Inside a robot's wrist a belt pulley drives a mitre gear, and one shaft joins them. All distances run outward from the wrist centre: the gear lies from 11 to 27, and meshes with another gear at right angles to it, whose teeth stay 9 from this shaft's axis; two 10 × 26 × 8 ball bearings lie at 29 to 37 and 56 to 64, with a spacer between them that the seal runs on; the pulley runs from 64 to 80.5, with a recess in its outer face down to 75.5. Gear and pulley have 10 mm bores with 3 mm keyways, an M4 set screw in the gear bears on its key at 23, the torque peaks at 1.7 N m, the belt pulls with 180 N at 74, and speed reaches 5,000 rpm. 400 a year.

Bores of gear, bearings and pulley make this a 10 mm shaft, and the loads are small for it: 1.7 N m twists the 8.2 mm left under a keyseat with about 16 MPa. What matters is holding everything in place along the axis.

A collar, 14 across and 2 wide, fills the space from 27 to 29. The gear stops against its inner side, where its set screw keeps it, and the first bearing against its outer. A screw in the shaft's end, in an M4 thread, then clamps pulley, bearings and spacer against the collar. For that the shaft stops at 75, half a millimetre below the floor of the pulley's recess.

The inner end stops at 11, level with the gear, since more length would carry nothing; the mate's teeth clear the shaft by 4. Two closed keyseats take 3 mm keys. Since the seal runs on the spacer, the shaft needs no hardening, and is turned from 42CrMo4 as sold.

The part in CadQuery (millimetres):

```python
"""Cross shaft."""

import math
import cadquery as cq

LEAD = 0.5  # lead-in chamfer of seats and spigots
PITCH = {3: 0.5, 4: 0.7, 5: 0.8, 6: 1, 8: 1.25, 10: 1.5, 12: 1.75}
KEY_DEPTHS = {3: (1.8, 1.4), 5: (3, 2.3), 6: (3.5, 2.8)}  # DIN 6885: in the shaft, in the hub
PULLEY_Y = 67
MITRE_BACK = 27
WRIST_SHAFT = 10


def turned(profile):
    """A solid of revolution about z from (radius, height) points."""
    return cq.Workplane("XZ").polyline(profile).close().revolve(360, (0, 0), (0, 1))


def tap_profile(d, depth):
    r = d / 2
    point = math.tan(math.radians(20))
    core = round(d - PITCH[d], 1) / 2
    pilot_depth = depth + 2.5 * PITCH[d]  # how deep the tap drill goes
    return [(0, 0), (r, 0), (r, -depth), (core, -depth), (core, -pilot_depth), (0, -pilot_depth - core * point)]


def keyseat(shaft, key, length, z):
    """The seat of a key in a shaft, toward +x, its middle at z."""
    floor = shaft / 2 - KEY_DEPTHS[key][0]
    return cq.Workplane("YZ", origin=(floor, 0, z)).slot2D(length, key, 90).extrude(key)


SHAFT_END, GEAR_KEY, PULLEY_KEY = PULLEY_Y + 8, (10, MITRE_BACK - 7), (8, PULLEY_Y + 3.1)  # keys: length, place
SHAFT_TAP = (4, 10)  # thread, depth


def cross_shaft_profile():
    """Measured from the wrist centre."""
    r = (WRIST_SHAFT - 0.01) / 2
    return [(0, 11), (r - LEAD, 11), (r, 11 + LEAD), (r, MITRE_BACK), (7, MITRE_BACK), (7, MITRE_BACK + 2), (r, MITRE_BACK + 2), (r, SHAFT_END - LEAD), (r - LEAD, SHAFT_END), (0, SHAFT_END)]


def make_cross_shaft():
    shaft = turned(cross_shaft_profile())
    for length, z in (GEAR_KEY, PULLEY_KEY):
        shaft = shaft.cut(keyseat(WRIST_SHAFT, 3, length, z))
    return shaft.cut(turned(tap_profile(*SHAFT_TAP)).translate((0, 0, SHAFT_END)))


result = make_cross_shaft()
```
